- Job: frame for the hinged door of a clear desiccator cabinet. It carries the window and keeps its foam seal pressed. 3,000 a year.
- Datum: centre of the door's front face; x right, y up, depth rearward.
- Window: PC, 280 x 492 x 3 mm, front at depth 13 mm, held airtight. Foam runs along its rear edge.
- Cabinet: face 300 mm wide at depth 32 mm. Its lip, 275 x 487 mm overall, reaches forward to depth 21 mm.
- Hinges: at x = -150.5, y = -157 and 149; each has two M3 screws 22 mm apart, at depth 14 mm.
- Latch keepers: at x = 150.5, same heights; M3 screws 11 mm apart, at depth 21.6 mm.
- Handle: M4 screws from behind at x = 142, y = ±48; 20 N.
- The foam pushes forward with 178 N, about 45 N per hinge or keeper. Bow: 1 mm at most.
- 5 to 40 °C, wiped with water and detergent.

Four fittings at the sides must hold 178 N of foam with no more than 1 mm of bow. At 3,000 a year I mould the frame in ABS with 3 mm walls. Its sides are 30 mm deep, which stiffens it between the fittings and encloses foam and lip. I expect about 0.7 mm of bow, still to be tested.

The opening is 248 x 444 mm. The window rests on 1.8 mm ribs, and the wall round the opening stops 0.5 mm short of it. Flexible sealant fills that gap, because ABS outgrows PC by 0.000022 x 18 x 500 = 0.2 mm between 22 and 40 °C.

A 3 mm wall can't hold 6 mm screw inserts, so bosses stand 6 mm inside it. Extra holes beside the screw holes keep the bosses from becoming thick lumps. Hinges and keepers sit on flats 0.5 mm proud, as the sides have 0.5° of draft. Pads thicken the face to 4 mm at the handle's screws.

The part in CadQuery (millimetres):

```python
"""Door frame. Lies on its back, y up the door; origin at the centre of its rear edge, front face at z = 30."""

from math import copysign, cos, radians, sin
import cadquery as cq

WIDTH = 300
HEIGHT = 520
WALL = 3
RIB = 1.8
DRAFT, CORNER = 0.5, 4
BOND = 0.5
FOOT_H = 12
FRAME_H = HEIGHT - FOOT_H
FRAME_Z = FOOT_H + FRAME_H / 2
INSIDE_X = WIDTH / 2 - WALL  # inner face of the door's sides
MERGE = 1  # how far a boss runs into its wall
DOOR_H, DOOR_T, DOOR_GAP, DOOR_EDGE = 500, 30, 2, 3
DOOR_Z = HEIGHT - DOOR_H / 2
SIGHT_W, SIGHT_H, SIGHT_R, REVEAL = 248, 444, 5, 13
DOOR_RIB_PITCH, DOOR_RIBS = (60, 70), (5, 7)
HANDLE_X = 142
HANDLE_PITCH = 96
HANDLE_HOLE = 4.5
PAD = 11
PAD_H = 1
FITTING_ZS = (FRAME_Z - 153, FRAME_Z + 153)
SEAT = 0.5  # flat pad on the drafted sides
SEAT_X = WIDTH / 2 + SEAT
BOSS_W, BOSS_T = 8, 6
PILOT, PILOT_TIP, PILOT_DEPTH = 4, 3.85, 7.5  # for the inserts
HINGE_L = 40
LEAF_W = 27
LEAF_T = 5.5
LEAF_SCREW = 17
LEAF_PITCH = 22
HINGE_AT = (-SEAT_X - LEAF_T, DOOR_T + DOOR_GAP / 2)
SHEET = 1.2
KEEPER_W = 23
PIVOT_Y = 46
CRANK = 12
PAST_CENTRE = 20
LATCH_PITCH = 11
RIVET_Y = PIVOT_Y + CRANK * cos(radians(PAST_CENTRE))
HOOK_TOP = 13
HOOK_SLOPE = 12
CURL_X = -45.5
CURL_R = 1.5
CURL_Z = HOOK_TOP - SHEET - CURL_R
CURL_Y = RIVET_Y + CURL_X * cos(radians(HOOK_SLOPE)) - CURL_Z * sin(radians(HOOK_SLOPE))
KEEPER_SCREW = 6
LIP_L = 8.5
LIP_ANGLE = 40
KEEPER_Y = CURL_Y - CURL_R + LIP_L * cos(radians(LIP_ANGLE))  # its lip bears in the hook's curl


def pilots(side, y, pitch):
    """Holes for inserts in one side of the door, as (x, y, z) of their mouths: y is depth, z height above the bench."""
    return [(side * SEAT_X, y, z + s * pitch / 2) for z in FITTING_ZS for s in (-1, 1)]


DOOR_HINGE_SCREWS = pilots(-1, HINGE_AT[1] - LEAF_SCREW, LEAF_PITCH)
KEEPER_SCREWS = pilots(1, KEEPER_Y + KEEPER_SCREW, LATCH_PITCH)
CORE_PITCH = 6.5  # of further holes that thin the door's bosses, under the hinge leaves and the hooks
DOOR_HOLES = [[(x, y - i * CORE_PITCH, z) for x, y, z in screws for i in range(count)]
              for screws, count in ((DOOR_HINGE_SCREWS, 2), (KEEPER_SCREWS, 3))]
DOOR_SEAT_D = LEAF_W - DOOR_GAP / 2
DOOR_SEATS = [(-1, HINGE_L, DOOR_SEAT_D), (1, KEEPER_W, DOOR_SEAT_D)]  # side, length, depth


def level(z):
    return cq.Workplane("XY", origin=(0, 0, z))


def rounded(width, height, radius):
    return cq.Sketch().rect(width, height).vertices().fillet(radius)


face = DOOR_T - WALL
handle = [(HANDLE_X, s * HANDLE_PITCH / 2) for s in (-1, 1)]
door = (
    level(0)
    .placeSketch(rounded(WIDTH, DOOR_H, CORNER))
    .extrude(DOOR_T, taper=DRAFT)
    .faces(">Z")
    .edges()
    .fillet(DOOR_EDGE)
)
door = door.cut(
    level(0)
    .placeSketch(rounded(WIDTH - 2 * WALL, DOOR_H - 2 * WALL, CORNER - WALL))
    .extrude(face, taper=DRAFT)
)
door = door.faces(cq.selectors.NearestToPointSelector((0, 0, face))).edges().fillet(0.7)

# The window lies on the ribs, and is bonded to the reveal
door = door.union(
    level(face)
    .placeSketch(rounded(SIGHT_W + 2 * WALL, SIGHT_H + 2 * WALL, SIGHT_R + WALL))
    .extrude(WALL + BOND - REVEAL, taper=DRAFT)
)
for count, size in (((DOOR_RIBS[0], 1), (RIB, DOOR_H - WALL)), ((1, DOOR_RIBS[1]), (WIDTH - WALL, RIB))):
    door = door.union(
        level(face).rarray(*DOOR_RIB_PITCH, *count).rect(*size).extrude(WALL - REVEAL, taper=DRAFT)
    )
door = door.cut(
    level(DOOR_T).placeSketch(rounded(SIGHT_W, SIGHT_H, SIGHT_R)).extrude(-REVEAL, taper=DRAFT)
)

# Screw bosses and seats
for screws in (DOOR_HINGE_SCREWS, KEEPER_SCREWS):
    door = door.union(
        level(face)
        .pushPoints([(copysign(INSIDE_X + (MERGE - BOSS_T) / 2, x), z - DOOR_Z) for x, _, z in screws])
        .rect(BOSS_T + MERGE, BOSS_W)
        .extrude(WALL - screws[0][1] - BOSS_W / 2, taper=DRAFT)
    )
for side, length, depth in DOOR_SEATS:
    door = door.union(
        level(0)
        .pushPoints([(side * (SEAT_X - WALL / 2), z - DOOR_Z) for z in FITTING_ZS])
        .box(WALL, length, depth, centered=(True, True, False))
    )
door = door.cut(
    cq.Compound.makeCompound(
        [
            cq.Solid.makeCone(
                PILOT / 2,
                PILOT_TIP / 2,
                PILOT_DEPTH,
                cq.Vector(x, z - DOOR_Z, DOOR_T - y),
                cq.Vector(-copysign(1, x), 0, 0),
            )
            for holes in DOOR_HOLES
            for x, y, z in holes
        ]
    )
)
door = door.union(level(face).pushPoints(handle).rect(PAD, PAD).extrude(-PAD_H))
door = door.cut(level(face).pushPoints(handle).circle(HANDLE_HOLE / 2).extrude(WALL, both=True))

result = door
```
